Each of two diaphragm pumps on a spraying drone is carried by the side of its polyethylene tank, whose wall is 3 mm thick and must not be pierced. Design the piece between wall and pump. With the origin at the middle of the pump's foot, the wall's free flat patch reaches 31 mm aft, 50 mm forward, and 42 mm up and down. The foot is 56 mm long fore and aft and 74 mm high. Its four M4 screws stand on 44 × 60 mm and reach 6.7 mm past the foot; they must come out for service. The pump weighs 330 g, with its axis 30 mm off the foot, and sees 3 g, vibration and chemical drips. Make 300 a year.

Only polyethylene welds to a polyethylene tank, so the pad is HDPE, routed from 8 mm sheet and welded round its edge. The tank's wall stays whole.

Eight millimetres is also the length of an M4 heat-set insert. The screws reach 6.7 mm, so they end 1.3 mm before the wall. The brass threads bear repeated removal better than polyethylene would.

The outline of 60 × 76 mm stays inside the flat patch and leaves 5.5 mm of plastic outside each 5 mm insert. A window of 30 × 46 mm in the middle takes out about 10 g. At 3 g the pump pulls 0.33 × 9.81 × 3 = 10 N, which is little for four inserts. But they must grip first: holes of 5 mm, as wide as the inserts themselves, would leave the knurls no plastic to melt into. So the holes are 4.6 mm, which gives the knurls 0.2 mm all round. If the insert's maker gives another size, that one holds.

CAD program (CadQuery, mm):

```python
"""Pump pad. Welded on the tank's side, so that no screw enters the tank.

x runs fore and aft, y up and down; z = 0 is the tank's wall, and the pump's foot lies on z = 8."""

import cadquery as cq

PUMP_HOLES = (44, 60)
PUMP_PAD = (60, 76, 8)
INSERT = (4, 5, 8)                           # knurled heat-set insert: thread, outside, length
INSERT_HOLE_D = INSERT[1] - 0.4              # leaves the knurls plastic to melt into
PUMP_SCREWS = [(s * PUMP_HOLES[0] / 2, t * PUMP_HOLES[1] / 2) for s in (1, -1) for t in (1, -1)]

window = (
    cq.Workplane("XY")
    .rect(PUMP_PAD[0] - 30, PUMP_PAD[1] - 30)
    .extrude(PUMP_PAD[2])
    .edges("|Z")
    .fillet(6)
)

pad = (
    cq.Workplane("XY")
    .rect(*PUMP_PAD[:2])
    .extrude(PUMP_PAD[2])
    .edges("|Z")
    .fillet(6)
    .cut(window)
    .faces(">Z")
    .workplane(origin=(0, 0, PUMP_PAD[2]))
    .pushPoints(PUMP_SCREWS)
    .hole(INSERT_HOLE_D)
)

result = pad
```
